The outer ankle joint of a leg brace needs a cover on the side away from the leg. A separate rear half closes the leg side, with a round cover below it.

Datum: ankle axis on the joint's outer face; u outward, y backward, z up.

- Joint body: y = ±23, z = −11 to 28, with a 14 mm boss to u = 4. Its 6 mm thick tongue rises above, with 3.4 mm holes at z = 42 and 58.
- Upright: 28 mm wide, enters from above down to z = 70, outer face near u = 3.
- The foot's stirrup leaves below and swings 20 degrees each way. Its own cover swings round this one in a 41.8 mm radius.
- Rear half: M3 screws at y = ±29, z = 32, in bosses that meet at u = −12.5. The seam's plane crosses the ankle axis at u = −21.5 and leans outward by 10.5 degrees.
- Round cover: meets this one below z = 17, along the seam's plane down to the ankle axis and at u = −21.5 below that.
- The joint's two stop screws, at y = ±18, u = −9.1, are set with a key from above, through the rear half, with the covers on.
- A spare loop of 3 mm cable must fit inside, bent no tighter than 9 mm.
- Knocks and wiping; 23 a year.

The foot's cover sets the lower outline: a 41 mm radius about the ankle axis, which keeps 0.8 mm clearance at every angle. Above, the cover narrows toward the upright and ends at z = 84.

Hollow, rounded and needed 23 times a year, it is printed in PA12 powder and painted. The wall is 2.5 mm, and the outer edge is rolled at 10 mm so that it doesn't catch.

The cavity reaches u = 15. That leaves about 11 mm beyond the joint's boss, room for the cable's loop to lie flat.

Two hollow posts stand on the tongue and take long screws in sunk wells; these clamp cover, tongue and rear half together. Two more bosses hold threaded inserts for the rear half's screws, since threads in nylon wear. The top opening leaves 0.5 mm on each side of the upright. The lower one spans 66 degrees each way for the stirrup.

The model, in CadQuery:

```python
"""Outer ankle cover. y and z are the brief's; x points toward the leg, and the joint's outer face, u = 0, lies at x = -84.5."""

import math
import cadquery as cq

MID_X = -6.5  # the plane half-way between the uprights
SKIN = 2.5  # wall of the printed covers
CLEAR = {2: 2.4, 3: 3.4, 4: 4.5, 5: 5.5, 6: 6.6}  # ISO 273 clearance holes
INSERT_D = 4
INSERT_HOLE = 5
OUTER_BAR_W = 28
BODY_X = 78
CHEEK_T = 6
SLOT_W = 6.2
ANKLE_COVER_SCREWS = [42, 58]
STOP_Y = 18
KEY_HOLE = 4.5
OUTER_EGG = [(-41, -41, 41), (41, -41, 41), (41, 38, 100), (21, 84, 22), (-21, 84, 22), (-41, 38, 100)]
OUTER_EGG_X, OUTER_EGG_SEAM, OUTER_EGG_FACE, OUTER_EGG_LEAN = -102, -63, -55, 10.5
OUTER_EGG_SCREWS = [(-29, 32), (29, 32)]


def polar(radius, angle):
    return radius * math.cos(math.radians(angle)), radius * math.sin(math.radians(angle))


def body_x(w):
    """x of what lies so far inward from the outer face of the outer joint's body."""
    return MID_X - (BODY_X - w)


def on_x(x):
    """A workplane in y and z at x."""
    return cq.Workplane("YZ", origin=(x, 0, 0))


def leaning(x):
    """All that lies on the leg side of a plane through x on the ankle axis that leans outward as the outer cover does."""
    return (
        cq.Workplane("XY")
        .box(100, 200, 300, centered=(False, True, True))
        .rotate((0, 0, 0), (0, 1, 0), -OUTER_EGG_LEAN)
        .translate((x, 0, 0))
    )


def outer_egg(wall):
    """The tall cover of the outer ankle as one body, or the room inside its wall."""
    spots = [complex(y, z) for y, z, _ in OUTER_EGG]
    outline, last = on_x(OUTER_EGG_X + wall), None
    for k, (_, _, radius) in enumerate(OUTER_EGG):
        a, b = spots[k] - spots[k - 1], spots[(k + 1) % len(spots)] - spots[k]
        a, b = a / abs(a), b / abs(b)
        turn = math.atan2((b / a).imag, (b / a).real)
        centre = spots[k] + a * radius * (1j - math.tan(turn / 2))
        start, middle, end = [centre - 1j * way / abs(way) * (radius - wall) for way in (a, a + b, b)]
        if last is None:
            outline = outline.moveTo(start.real, start.imag)
        elif abs(start - last) > 1e-6:
            outline = outline.lineTo(start.real, start.imag)
        outline = outline.threePointArc((middle.real, middle.imag), (end.real, end.imag))
        last = end
    return outline.close().extrude(-40 - OUTER_EGG_X - wall).faces("<X").edges().fillet(10 - wall)


EGG_JOINT_X = OUTER_EGG_FACE - 17
TONGUE_X = body_x(-6)
TONGUE_SPOTS = [(0, z) for z in ANKLE_COVER_SCREWS]

cover = outer_egg(0).cut(outer_egg(SKIN)).cut(leaning(OUTER_EGG_SEAM - 0.15))
cover = cover.cut(on_x(OUTER_EGG_SEAM - 0.5).center(0, -16.5).rect(100, 67).extrude(-40 - OUTER_EGG_SEAM + 0.5))

# Openings for the upright with its cable, and for the stirrup.
way_x = body_x(-10.5)
cover = cover.cut(on_x(way_x).center(0, 84).rect(OUTER_BAR_W + 1, 32).extrude(body_x(CHEEK_T + 0.5) - way_x))
swing_sector = [(0, 0), polar(120, -90 - 66), (0, -120), polar(120, -90 + 66)]
cover = cover.cut(on_x(way_x).polyline(swing_sector).close().extrude(OUTER_EGG_FACE - way_x))

# The stop screws are set through these, with the covers on.
cover = cover.cut(
    cq.Workplane("XY", origin=(0, 0, 100))
    .pushPoints([(body_x(CHEEK_T + SLOT_W / 2), way * STOP_Y) for way in (-1, 1)])
    .circle(KEY_HOLE / 2)
    .extrude(-45)
)

joint = on_x(EGG_JOINT_X).pushPoints(OUTER_EGG_SCREWS)
cover = cover.union(joint.circle(8 / 2).extrude(-(EGG_JOINT_X - OUTER_EGG_X - 1.8)))
cover = cover.cut(joint.circle(INSERT_D / 2).extrude(-(INSERT_HOLE + 1)))

cover = cover.union(on_x(TONGUE_X - 10).pushPoints(TONGUE_SPOTS).circle(10 / 2).extrude(16))
tongue = on_x(TONGUE_X).pushPoints(TONGUE_SPOTS)
cover = cover.cut(tongue.circle(CLEAR[3] / 2).extrude(6))
cover = cover.cut(tongue.circle(6.2 / 2).extrude(-15))

result = cover
```
